Between a motor's coil and the flank of its stator tooth there has to be insulation for a 650 V supply at a winding temperature of about 130 °C, taking as little of the slot as possible. In the tooth's cross-section, measured from the shaft axis, the flank lies 2.7 mm off the tooth's centreline from radius 21.6 to 33, with the shoe and the yoke closing both ends; the slot's middle plane is 15° away, and the last 0.25 mm before it is kept for a barrier between coils. The iron is 76.2 mm long, with plastic caps 3 mm thick at both ends, and the coil is wound after this piece is in place. Each motor has 24, so the year's need is 288,000.

A moulded wall thin enough for this slot would hardly fill over 80 mm, so the liner is a sheet: 0.25 mm aramid paper for class H, cut on a steel-rule die and folded hot so that it keeps its shape.

One piece covers shoe, flank and yoke without a joint. A seam at either corner would be the shortest way from wire to iron. At 82.2 mm it is 6 mm longer than the iron and laps both end caps, so the creepage path at each end is 3 mm longer.

Its two edges go on as flaps, each about 3 mm wide. They stand open during winding and are then folded over the coil, which guards the outer turns near shoe and yoke. Between them about 6 mm stays open, which saves paper and lets resin in. The folds have an outer radius of 0.5 mm, twice the thickness.

The model, in OpenSCAD:

```openscad
// Slot liner.

$fn = 96;

TEETH = 12;
TOOTH_PITCH = 360 / TEETH;
STACK_L = 76.2;
TOOTH_W = 5.4;
YOKE_AT = 33;
SHOE_AT = 21.6;
CAP_T = 3;
PAPER_T = 0.25;
LINER_FLAP = 3;
SLOT_PLAY = 0.25;  // the play is left between a separator and the next tooth's liner
LINER_L = STACK_L + 2 * CAP_T;  // unbroken, and 3 past the iron at each end

function lean(depth, angle) = depth * tan(angle);

// Half the width that a lined tooth may take at x.
function slot_edge(x, inset = 0) =
    lean(x, TOOTH_PITCH / 2) - ((PAPER_T + SLOT_PLAY) / 2 + inset) / cos(TOOTH_PITCH / 2);

module liner_outline(inset) {
    inner = SHOE_AT + inset;
    outer = YOKE_AT - inset;
    side = TOOTH_W / 2 + inset;
    r = 2 * PAPER_T - inset;
    offset(r = r)
        offset(delta = -r)
            polygon([
                [inner, side],
                [outer, side],
                [outer, slot_edge(outer, inset)],
                [inner, slot_edge(inner, inset)]
            ]);
}

// One sheet over shoe, flank and yoke; its two flaps are folded over the wound coil.
module slot_liner() {
    middle = (SHOE_AT + YOKE_AT) / 2;
    slope = TOOTH_PITCH / 2;
    linear_extrude(height = LINER_L)
        difference() {
            liner_outline(0);
            liner_outline(PAPER_T);
            translate([middle, slot_edge(middle)])
                rotate(slope)
                    square([(YOKE_AT - SHOE_AT) / cos(slope) - 2 * LINER_FLAP, 4 * PAPER_T], center = true);
        }
}

slot_liner();
```
